Design the yoke that swings a robot's tool about the wrist's bend axis.

Datum: wrist centre, x toward the tool, y along the bend axis.
- Bend reducer: face y 112, pilot 180, twelve M8 on 202
- Two shaft cartridges, at x 0 and x 120: 55 mm bores, 80 mm flanges on faces at y −72, four M5 on 67
- Two meshing gears on those shafts, 124 mm in diameter, y −88 to −102, in grease
- Bevel gears, 54 mm in diameter, meeting at x 120, y 0
- Tool reducer: face x 195, pilot 140, ten M8 on 162
- Wrist body inside the yoke: 67 mm radius from y −58, flaring to 99 mm radius at y 48. Its rear flange, 202 mm in diameter, has its front face at x −182 when the yoke points straight ahead. The yoke swings ±125° round it.

The load is 210 kg, 265 mm out, with 3,000 N m at peak. IP54. 400 a year.

Four bores in two crossing directions must stay true under 3,000 N m, and the shape wraps round another part. One ductile-iron sand casting does this. It is cast on its side, machined from three sides and painted.

A ring of 226 mm outside diameter carries the bend reducer, and a bridge joins it to the tool reducer's flange and to the gear case. Where the yoke passes the wrist body I leave 3 mm: radii of 70 and 102 mm against 67 and 99.

The ends of the swing need flats to keep that gap. At 125° the corner of the wrist body's rear flange stands 182 cos 35° − 101 sin 35° = 91.15 mm off the tool reducer's axis, and the yoke's flange there is 91 mm in radius. A full round rim would leave 0.15 mm between two rims that are both as cast, so they could strike. The rim therefore has a flat at z 88 and another at z −88, milled from the tool side, which leaves 91.15 − 88 = 3.15 mm. The M8 threads keep over 5 mm of wall, and the mastering hole starts from the flat at z 88, so it has its full 7 mm of depth.

The gear case follows its two gears as a slot-shaped drum. Its rooms are 130 mm across, 3 mm clear of the teeth all round, and its 11 mm rim takes the cover's M5 screws. An 11 mm floor carries the cartridge on the bend axis.

A cored cave behind the second cartridge gives the bevel gears room, and ports let each grease room be filled.

The part in FreeCAD (millimetres):

```python
"""Tilt housing."""

import math
import FreeCAD as App
import Part
from FreeCAD import Vector

STOCK = 3  # on cast faces that are machined
DRAFT = 1.5  # degrees
PRINT = 35  # cores run this far past a casting
LEAD = 0.8  # lead-in of seats
DRILL_POINT, JIG_POINT = 140, 118
PITCH = {5: 0.8, 8: 1.25}
GAUGE_PIN = (6, 7)  # mastering: a reamed hole in each of two links, which a two-pin gauge brings into line
PORT_D = 10


def polar(radius, angle):
    return radius * math.cos(math.radians(angle)), radius * math.sin(math.radians(angle))


def bolt_circle(count, diameter, first=0.0, skip=()):
    return [polar(diameter / 2, first + 360 * k / count) for k in range(count) if k not in skip]


def rectangle(x0, y0, x1, y1):
    return [(x0, y0), (x1, y0), (x1, y1), (x0, y1)]


def plane(origin, x_dir, z_dir):
    return App.Placement(origin, App.Rotation(x_dir, z_dir.cross(x_dir), z_dir, "ZXY"))


def looking(way):
    """The plane of a side: its z points along way, its x along X (along Y for the X sides)."""
    z = {"X": Vector(1, 0, 0), "Y": Vector(0, 1, 0), "Z": Vector(0, 0, 1)}[way[1]] * (1 if way[0] == "+" else -1)
    return plane(Vector(0, 0, 0), Vector(0, 1, 0) if way[1] == "X" else Vector(1, 0, 0), z)


def radial(axis, angle, z):
    """The plane of a side that looks out from the z of the plane axis, z along it."""
    return plane(axis.multVec(Vector(0, 0, z)), axis.Rotation.multVec(Vector(0, 0, 1)), axis.Rotation.multVec(Vector(*polar(1, angle), 0)))


def shifted(side, x, y, z=0):
    return side * App.Placement(Vector(x, y, z), App.Rotation())


BEND_PILOT_D, TWIST_PILOT_D = 180, 140  # of the reducers' cases
BEND_CASE_HOLES = bolt_circle(12, 202, 15)
TWIST_CASE_HOLES = bolt_circle(12, 162, 15, skip=(5, 6))
BARREL_RADIUS = 67
CASE_PORT_Y = -85
BRIDGE_PORT = (140, 63)
BEND_MARK, TWIST_MARK = (180, 100), (90, 189)  # angle of the mastering holes and their places
BEND_FLANGE_RADIUS = 99
RING_Y, RING_RADIUS = (63, 112), 113
CASE_Y, CASE_FLOOR, CASE_RADIUS, CASE_ROOM = (-110, -61), -72, 76, 65  # the small drum, which holds the transfer gears
TRANSFER_X = 2 * 60
CASE_PAD = ((-79, -63), 33, 3)  # on the small drum's rim: its two sides, how far round it reaches, and its height
TWIST_SEAT, TWIST_FLANGE_RADIUS = 195, 91
TWIST_FLAT = 88  # height of the two flats on that flange's rim, which pass the wrist body's rear flange at the ends of the swing
BRIDGE_ROWS = [(82, 11, -68, 96, 7), (102, 40, -68, 104, 24), (135, 58, -68, 100, 40), (165, 70, -70, 88, 58), (190, 78, -76, 80, 72)]
CARTRIDGE_D, CARTRIDGE_FLANGE, MITRE_CAVE = 55, 80, 62  # its mitre gear passes through its bore, into a cored cave
CARTRIDGE_HOLES = bolt_circle(4, 67, 45)
COVER_SCREWS = [(x + u, v) for x, first in ((0, 105), (TRANSFER_X, -75)) for k in range(4) for u, v in [polar(70.5, first + 50 * k)]] + [(TRANSFER_X / 2, y) for y in (-68, 68)]


def revolved(points, side=App.Placement(), seam=0):
    """A solid of (radius, z) corners about the plane's z, with its seam at an angle from the plane's x."""
    corners = [Vector(*polar(r, seam), z) for r, z in points]
    face = Part.Face(Part.makePolygon(corners + corners[:1]))
    return face.revolve(Vector(0, 0, 0), Vector(0, 0, 1), 360).transformed(side.toMatrix())


def rod(d, z0, z1, side, at=(0, 0)):
    return Part.makeCylinder(d / 2, z1 - z0, Vector(*at, z0)).transformed(side.toMatrix())


def rounded_wire(corners, radii):
    """A closed wire through the corners, each with its own radius (0 leaves it sharp)."""
    rounds = []
    for before, corner, after, radius in zip(corners[-1:] + corners[:-1], corners, corners[1:] + corners[:1], radii):
        a, b = (before - corner).normalize(), (after - corner).normalize()
        half = a.getAngle(b) / 2
        reach = radius / math.tan(half)
        middle = corner + (a + b).normalize() * (radius / math.sin(half) - radius)
        rounds.append((corner + a * reach, middle, corner + b * reach))
    edges = []
    for last, following, radius in zip(rounds, rounds[1:] + rounds[:1], radii[1:] + radii[:1]):
        edges.append(Part.LineSegment(last[2], following[0]).toShape())
        if radius:
            edges.append(Part.Arc(*following).toShape())
    return Part.Wire(edges)


def slab(corners, radius, z0, z1, side):
    wire = rounded_wire([Vector(x, y, z0) for x, y in corners], [radius] * len(corners))
    return Part.Face(wire).extrude(Vector(0, 0, z1 - z0)).transformed(side.toMatrix())


def tap_drill(d):
    return {8: 6.8}.get(d, d - PITCH[d])


def hole_solid(d, depth, kind):
    """One hole below z = 0: threads plain at their major diameter, blind holes with the drill's point."""
    r, slope = d / 2, math.tan(math.radians(90 - DRILL_POINT / 2))
    mouth = [(0, 0), (r, 0), (r, -depth)]
    if kind == "tap":
        core, end = tap_drill(d) / 2, depth + 2 * PITCH[d]
        return revolved([*mouth, (core, -depth), (core, -end), (0, -end - core * slope)])
    if kind == "jig ream":
        return revolved([*mouth, (r - 0.1, -depth), (0, -depth - (r - 0.1) / math.tan(math.radians(JIG_POINT / 2)))])
    return revolved([*mouth, (0, -depth)])


def facing(side, d, z):
    """A round face that stands free."""
    return rod(d + 2, z, z + STOCK + 1, side)


def flat(side, corners, z, top, tool=20):
    """A face inside an outline; the tool leaves its radius in the corners."""
    return slab(corners, tool / 2, z, top, side)


def seat(side, d, floor, top, at=(0, 0), lead=0):
    r = d / 2
    mouth = [(r, top - lead), (r + lead, top)] if lead else [(r, top)]
    return revolved([(0, floor), (r, floor), *mouth, (0, top)], shifted(side, *at))


def holes(side, points, top, d, depth, kind):
    """Kind: through, jig ream, tap, tap through."""
    hole = hole_solid(d, depth, kind)
    return Part.makeCompound([hole.transformed(shifted(side, x, y, top).toMatrix()) for x, y in points])


def mastering(axis, angle, z, radius):
    return holes(radial(axis, angle, z), [(0, 0)], radius, *GAUGE_PIN, "jig ream")


def rim_port(axis, angle, z, radius, depth):
    return holes(radial(axis, angle, z), [(0, 0)], radius, PORT_D, depth, "tap through")


def roofed_section(x, half, y0, y1, radius):
    """A rounded box section whose two sides lean in from the parting z = 0."""
    lean = half * math.tan(math.radians(DRAFT))
    corners = [(half, y0 + lean), (half, y1 - lean), (0, y1), (-half, y1 - lean), (-half, y0 + lean), (0, y0)]
    return rounded_wire([Vector(x, v, -u) for u, v in corners], [radius, radius, 0, radius, radius, 0])


def moved(points, at):
    return [(x + at[0], y + at[1]) for x, y in points]


def side_case(radius, y0, y1):
    """The small drum's outline, round axis 5 and the transfer shaft."""
    outline = Part.Wire([
        Part.LineSegment(Vector(0, y0, -radius), Vector(TRANSFER_X, y0, -radius)).toShape(),
        Part.Arc(Vector(TRANSFER_X, y0, -radius), Vector(TRANSFER_X + radius, y0, 0), Vector(TRANSFER_X, y0, radius)).toShape(),
        Part.LineSegment(Vector(TRANSFER_X, y0, radius), Vector(0, y0, radius)).toShape(),
        Part.Arc(Vector(0, y0, radius), Vector(-radius, y0, 0), Vector(0, y0, -radius)).toShape()])
    return Part.Face(outline).extrude(Vector(0, y1 - y0, 0))


def case_pad():
    (y0, y1), reach, height = CASE_PAD
    pad = revolved([(CASE_RADIUS - 1, y0), (CASE_RADIUS + height, y0 + 2), (CASE_RADIUS + height, y1 - 1), (CASE_RADIUS - 1, y1)], looking("+Y"))
    return pad.common(Part.makeBox(2 * CASE_RADIUS, -2 * y0, reach + 2, Vector(-2 * CASE_RADIUS, 2 * y0, -2)))


def tilt_outside():
    housing = Part.makeLoft([roofed_section(*row) for row in BRIDGE_ROWS], True, False, False, 8)
    # room for the wrist body's barrel and flange
    housing = housing.cut(revolved([(0, CASE_Y[1]), (BARREL_RADIUS + 3, CASE_Y[1]), (BARREL_RADIUS + 3, 18), (BEND_FLANGE_RADIUS + 3, 42),
                                    (BEND_FLANGE_RADIUS + 3, RING_Y[0] + 5), (0, RING_Y[0] + 5)], looking("+Y"), seam=180))
    housing = housing.fuse(revolved([(0, RING_Y[0]), (RING_RADIUS - 6, RING_Y[0]), (RING_RADIUS, RING_Y[0] + 6),
                                     (RING_RADIUS, RING_Y[1] + STOCK), (0, RING_Y[1] + STOCK)], looking("+Y")))
    housing = housing.fuse(side_case(CASE_RADIUS, CASE_Y[0] - STOCK, CASE_Y[1]))
    housing = housing.fuse(case_pad())
    return housing.fuse(revolved([(0, 160), (66, 160), (TWIST_FLANGE_RADIUS, 183), (TWIST_FLANGE_RADIUS, TWIST_SEAT + STOCK),
                                  (0, TWIST_SEAT + STOCK)], looking("+X"), seam=180))


def tilt_cores():
    y0, y1 = CASE_Y[0] - PRINT, CASE_FLOOR - STOCK
    room = rod(2 * CASE_ROOM, y0, y1, looking("+Y")).multiFuse([
        rod(2 * CASE_ROOM, y0, y1, looking("+Y"), (TRANSFER_X, 0)),
        Part.makeBox(TRANSFER_X, y1 - y0, 88, Vector(0, y0, -44)),
        rod(CARTRIDGE_D - 5, CASE_Y[0], CASE_Y[1] + 2, looking("+Y")),
        rod(CARTRIDGE_D - 5, CASE_Y[0], 0, looking("+Y"), (TRANSFER_X, 0)),
        revolved([(0, TRANSFER_X - 26), (16, TRANSFER_X - 26), (MITRE_CAVE / 2, TRANSFER_X - 10), (MITRE_CAVE / 2, 149), (58, 170), (66, 170),
                  (66, TWIST_SEAT + PRINT), (0, TWIST_SEAT + PRINT)], looking("+X"), seam=180)])
    return [room.removeSplitter(), rod(174, RING_Y[0] - 1, RING_Y[1] + PRINT, looking("+Y"))]


large_drum, small_drum, tool_side = looking("+Y"), looking("-Y"), looking("+X")
TILT_SIDES = [
    # large drum: reducer face, pilot and screws
    facing(large_drum, 2 * RING_RADIUS, RING_Y[1]),
    seat(large_drum, BEND_PILOT_D, RING_Y[0] - 0.5, RING_Y[1], lead=LEAD),
    holes(large_drum, BEND_CASE_HOLES, RING_Y[1], 8, 20, "tap"),
    # small drum: cover face, cartridge faces, bores and screws, cover screws
    flat(small_drum, rectangle(-CASE_RADIUS - 8, -CASE_RADIUS - 8, TRANSFER_X + CASE_RADIUS + 8, CASE_RADIUS + 8), -CASE_Y[0], STOCK - CASE_Y[0]),
    *[seat(small_drum, CARTRIDGE_FLANGE + 4, -CASE_FLOOR, STOCK - CASE_FLOOR, (x, 0)) for x in (0, TRANSFER_X)],
    seat(small_drum, CARTRIDGE_D, -CASE_Y[1] - 1, -CASE_FLOOR, lead=LEAD),
    seat(small_drum, CARTRIDGE_D, 15, -CASE_FLOOR, (TRANSFER_X, 0), LEAD),
    holes(small_drum, CARTRIDGE_HOLES, -CASE_FLOOR, 5, CASE_Y[1] - CASE_FLOOR, "tap through"),
    holes(small_drum, moved(CARTRIDGE_HOLES, (TRANSFER_X, 0)), -CASE_FLOOR, 5, 11, "tap"),
    holes(small_drum, COVER_SCREWS, -CASE_Y[0], 5, 14, "tap"),
    # tool side: reducer face, flats on the rim, pilot and screws
    facing(tool_side, 2 * TWIST_FLANGE_RADIUS + 50, TWIST_SEAT),
    *[flat(tool_side, rectangle(-36, z, 36, z + 24), TWIST_SEAT - 16, TWIST_SEAT + STOCK) for z in (TWIST_FLAT, -TWIST_FLAT - 24)],
    seat(tool_side, TWIST_PILOT_D, TWIST_SEAT - 9, TWIST_SEAT, lead=LEAD),
    holes(tool_side, TWIST_CASE_HOLES, TWIST_SEAT, 8, 12.5, "tap")]
TILT_HELD = [BEND_CASE_HOLES[k] for k in (3, 5, 6, 8)]  # drilled right through the ring
TILT_JIG = [holes(large_drum, TILT_HELD, RING_Y[1] + STOCK, tap_drill(8), RING_Y[1] + STOCK - RING_Y[0], "through")]
TILT_PORTS = [rim_port(large_drum, 180, CASE_PORT_Y, CASE_RADIUS, CASE_RADIUS - CASE_ROOM + 1), *[rim_port(tool_side, angle, *BRIDGE_PORT, 38) for angle in (90, 270)]]
TILT_MARKS = [mastering(large_drum, *BEND_MARK, RING_RADIUS), mastering(tool_side, *TWIST_MARK, TWIST_FLAT)]

piece = tilt_outside()
for cutter in tilt_cores() + TILT_SIDES + TILT_JIG + TILT_PORTS + TILT_MARKS:
    piece = piece.cut(cutter)

result = piece.removeSplitter()
Part.show(result)
```
